In a foam drone wing, a swept carbon tube must pass its bending to a straight cross tube. One joiner on each side does this, bonded to both; 600 are needed a year.

Datum: the point where the two axes cross. Both lie in one level plane.
- Cross tube: 8 mm outside, runs on through the joint.
- Swept tube: 6 mm outside, 28 degrees aft of the cross tube, starting 19 mm outboard of the datum along its own axis.
- Landing-gear rib: an upright 2 mm plate, 44 mm wide, centred 29 mm outboard. Its rear face is 5.5 mm ahead of the cross tube's axis and is glued to the joiner.
- A foam keel lies 5.5 mm below the axes. Outboard, the joint may reach 55 mm.

Load: 6 N m of bending from the swept tube in a 5 g pull-up, plus sideways knocks through the rib. Every gram counts.

Two bores at 28 degrees, one of them blind, would need a mould with slides or awkward drilling. At 600 a year I print the joiner in PA12 powder, with both sleeves lying in the layers so that the bending stress runs along them.

The sleeves have walls of 1.1 mm and 0.15 mm of play a side for glue. The cross tube is held over 46 mm and the swept one over 33 mm. The shorter grip decides: the peak pressure is 6M/(dL²) = 6 × 6,000 / (6 × 33²) = 5.5 MPa, low for this nylon.

A 6 mm web fills the angle between the sleeves, so they can't hinge against each other. The swept bore starts 19 mm out, and its closed end sets the tube's depth in assembly.

A flat pad, 8 mm high and 46 mm long, stands on the front of the cross sleeve at 5.5 mm from its axis and gives the rib a full glue face. The largest radius is 5.25 mm, just clear of the keel.

The part in CadQuery (millimetres):

```python
"""Spar joiner. Two sleeves and a web: it hands the swept spar's bending to the cross spar. The pad on its front takes the landing-gear rib."""

import math
import cadquery as cq

PLAY = 0.15
SPAR_Z = -3.9
CROSS_Y = 158
CROSS_D = 8
SPAR_ROOT = 76
SPAR_SWEEP = 28
SPAR_D = 6
SPAR_FROM = 19
JOINER_WALL, JOINER_WEB, JOINER_FROM, JOINER_TO, JOINER_PAD = 1.1, 6, 6, 52, 5.5


def tan(degrees):
    return math.tan(math.radians(degrees))


SPAR = cq.Plane(origin=(SPAR_ROOT, CROSS_Y, SPAR_Z), xDir=(1, tan(SPAR_SWEEP), 0), normal=(0, 0, 1))

swept, fork = cq.Plane(origin=(0, 0, 0), xDir=(0, 0, 1), normal=SPAR.xDir), SPAR_FROM - 5

straight_sleeve = (
    cq.Workplane("YZ")
    .workplane(offset=JOINER_FROM)
    .circle(CROSS_D / 2 + PLAY + JOINER_WALL)
    .extrude(JOINER_TO - JOINER_FROM)
)
pad = (
    cq.Workplane("YZ")
    .workplane(offset=JOINER_FROM)
    .center(-JOINER_PAD / 2, 0)
    .rect(JOINER_PAD, CROSS_D)
    .extrude(JOINER_TO - JOINER_FROM)
)
swept_sleeve = (
    cq.Workplane(swept)
    .workplane(offset=fork)
    .circle(SPAR_D / 2 + PLAY + JOINER_WALL)
    .extrude(JOINER_TO - fork)
)
web = (
    cq.Workplane("XY")
    .polyline([
        (fork + 1, 0),
        (JOINER_TO - 2, 0),
        (SPAR.xDir * (JOINER_TO - 2)).toTuple()[:2],
        (SPAR.xDir * (fork + 1)).toTuple()[:2],
    ])
    .close()
    .extrude(JOINER_WEB / 2, both=True)
)
straight_bore = cq.Workplane("YZ").circle(CROSS_D / 2 + PLAY).extrude(JOINER_TO + 1)
swept_bore = (
    cq.Workplane(swept)
    .workplane(offset=SPAR_FROM)
    .circle(SPAR_D / 2 + PLAY)
    .extrude(JOINER_TO)
)

joiner = (
    straight_sleeve
    .union(pad)
    .union(swept_sleeve)
    .union(web)
    .cut(straight_bore)
    .cut(swept_bore)
)

result = joiner
```
